Design the carrier of a wet clutch's friction plate: it holds a 0.4 mm paper lining on each face, from radius 48 to 57.5 mm, and passes 87 N m to a sleeve inside it. The sleeve has 32 teeth, 46.5 mm in tip radius and 3.7 mm wide there, widening to 6 mm at radius 44.2 mm, with roots at 44 mm; the carrier must slide on them, and the drum's splines turn round it at radius 58.6 mm. Clamp force reaches 13.6 kN, the fluid is at 80 to 120 °C, and three to a clutch make 900,000 a year.

The clamp passes straight through the carrier, so it needs little thickness. I use 0.8 mm C45, with teeth and rim cut in one stroke of a compound die. It is then coated with the adhesive for the linings.

The teeth decide whether 0.8 mm is enough. At 45.5 mm radius, 87 N m is 1.9 kN, or 60 N on each of 32 teeth. Each bears on about 0.8 × 2.1 mm of flank, so the pressure, allowing for the flank's slope, is roughly 40 MPa.

The gaps between the teeth are 6.3 mm wide at radius 44.2 mm and 3.6 mm at 46.9 mm. That follows the sleeve's flanks with 0.3 mm of play and leaves 0.4 mm over its tips. Corners are rounded to 0.7 mm. The rim is 115 mm across, flush with the linings and 1.1 mm clear of the drum.

The model, in FreeCAD:

```python
"""Friction core."""

from math import cos, degrees, radians, sin

import FreeCAD as App
import Part
from FreeCAD import Vector

TEETH = 32
FRICTION_R = 57.5
CORE_T = 0.8
CORE_GAP = [(44.2, 6.3), (46.9, 3.6)]  # gap between the inner teeth, which the mating hub fills
TOOTH_FILLET = 0.7


def polar(r, angle):
    return Vector(r * cos(radians(angle)), r * sin(radians(angle)), 0)


def toothed(flank, count=TEETH):
    """The corners of a toothed outline, with a tooth on +x."""
    side = [(r, degrees(w / r / 2)) for r, w in flank]
    tooth = [(r, -a) for r, a in side] + side[::-1]
    return [polar(r, a + 360 / count * k) for k in range(count) for r, a in tooth]


corners = toothed(CORE_GAP)
outline = Part.makePolygon(corners + corners[:1])
hole = Part.Face(outline).extrude(Vector(0, 0, CORE_T))
upright = [e for e in hole.Edges if e.BoundBox.ZLength > CORE_T / 2]
hole = hole.makeFillet(TOOTH_FILLET, upright)

core = Part.makeCylinder(FRICTION_R, CORE_T).cut(hole)

result = core
Part.show(result)
```
